Upright in a mixer's head, this shaft takes up to 17 Nm from a gear and carries the tool's carrier round at up to 185 rpm. Heights count from the lower face of its lower bearing, 15 × 28 × 7: the carrier's 15 mm bore reaches from 3 to 40.5 mm below and has a 4.5 mm cross hole 8.5 mm below; the gear, with a 15 mm bore and two opposite 5 mm keyways, sits on the bearing from 7 to 22 mm; and the upper bearing, 12 × 24 × 6, sits at 66 mm. Another shaft ends 11.5 mm from the axis at 36 mm height. The gears push sideways with 1,180 N at 17.5 mm height, and a side load on the tool can add 20 Nm of bending from below; 4,000 are made a year.

Everything slides on from one end or the other, so the diameters step down from a single collar. It is 19 mm across and 3 mm long, and separates the carrier from the lower bearing. I turn the shaft from 42CrMo4 bar, 112.5 mm long.

Below the collar a 15.03 mm seat is pressed into the carrier, and a 4.5 mm cross hole takes a pin. Above it, 15 mm carries bearing and gear, up to a circlip groove 14.3 mm across. The shaft then drops to 14 mm, which clears the neighbouring shaft's end by 4.5 mm, and to 12 mm for the upper bearing, which rests on that shoulder.

The highest stress is at the two keyseats, each 3 mm deep. The side load gives 1,180 N × 14 × 51.5 / 65.5 = 13 Nm between the bearings. With the tool's 20 Nm on top, and a section modulus of about 200 mm³, that is 165 MPa before the notch effect, which this steel can bear.

The part in CadQuery (millimetres):

```python
"""Main shaft, upright. z = 0 is its lower end, 40 mm below the lower bearing's lower face.

The heights among the constants count from the table that the mixer stands on.
"""

import cadquery as cq

UNDER_Z = 297
MITRE_TOE = 14
MITRE_L = 29
GEAR_W = 10
RING_TOP = UNDER_Z + GEAR_W
TOP_BEARING = 373
HUB_Z = 343
CARRIER_PIN_Z = 298.5
MAIN_SHAFT_Z = 267
CARRIER_PIN_D = 4.5  # it goes in just over the carrier's rim


def stepped(steps, edge=0.5):
    """A shaft from z = 0, given as (diameter, up to z), with its ends chamfered."""
    shaft = cq.Workplane("XY")
    z0 = 0
    for d, z1 in steps:
        shaft = shaft.union(cq.Workplane("XY", origin=(0, 0, z0)).circle(d / 2).extrude(z1 - z0))
        z0 = z1
    return shaft.faces("<Z or >Z").edges().chamfer(edge)


MITRE_KEY = (5, 14, 15, HUB_Z - (MITRE_TOE + MITRE_L) / 2, 3, 2.3)
PRESS = 0.03


def above(z0, steps):
    return [(d, round(z - z0, 2)) for d, z in steps]


MITRE_TOP = HUB_Z - MITRE_TOE
MAIN_SHAFT = above(MAIN_SHAFT_Z, [
    (15 + PRESS, 304),
    (19, RING_TOP),
    (15, MITRE_TOP),
    (14.3, MITRE_TOP + 1.1),
    (15, MITRE_TOP + 2.6),
    (14, TOP_BEARING),
    (12, TOP_BEARING + 6.5),
])


def make_key(key, z):
    width, length, shaft, _, depth, _ = key
    return (
        cq.Workplane("YZ", origin=(shaft / 2 - depth, 0, z))
        .slot2D(length, width, 90)
        .extrude(width)
    )


def mitre_keys(z):
    """Each mitre gear has two keys, opposite each other."""
    key = make_key(MITRE_KEY, z)
    return key.union(key.rotate((0, 0, 0), (0, 0, 1), 180))


carrier_pin = (
    cq.Workplane("YZ", origin=(0, 0, CARRIER_PIN_Z - MAIN_SHAFT_Z))
    .circle(CARRIER_PIN_D / 2)
    .extrude(10, both=True)
)

result = (
    stepped(MAIN_SHAFT)
    .cut(carrier_pin)
    .cut(mitre_keys(MITRE_KEY[3] - MAIN_SHAFT_Z))
)
```
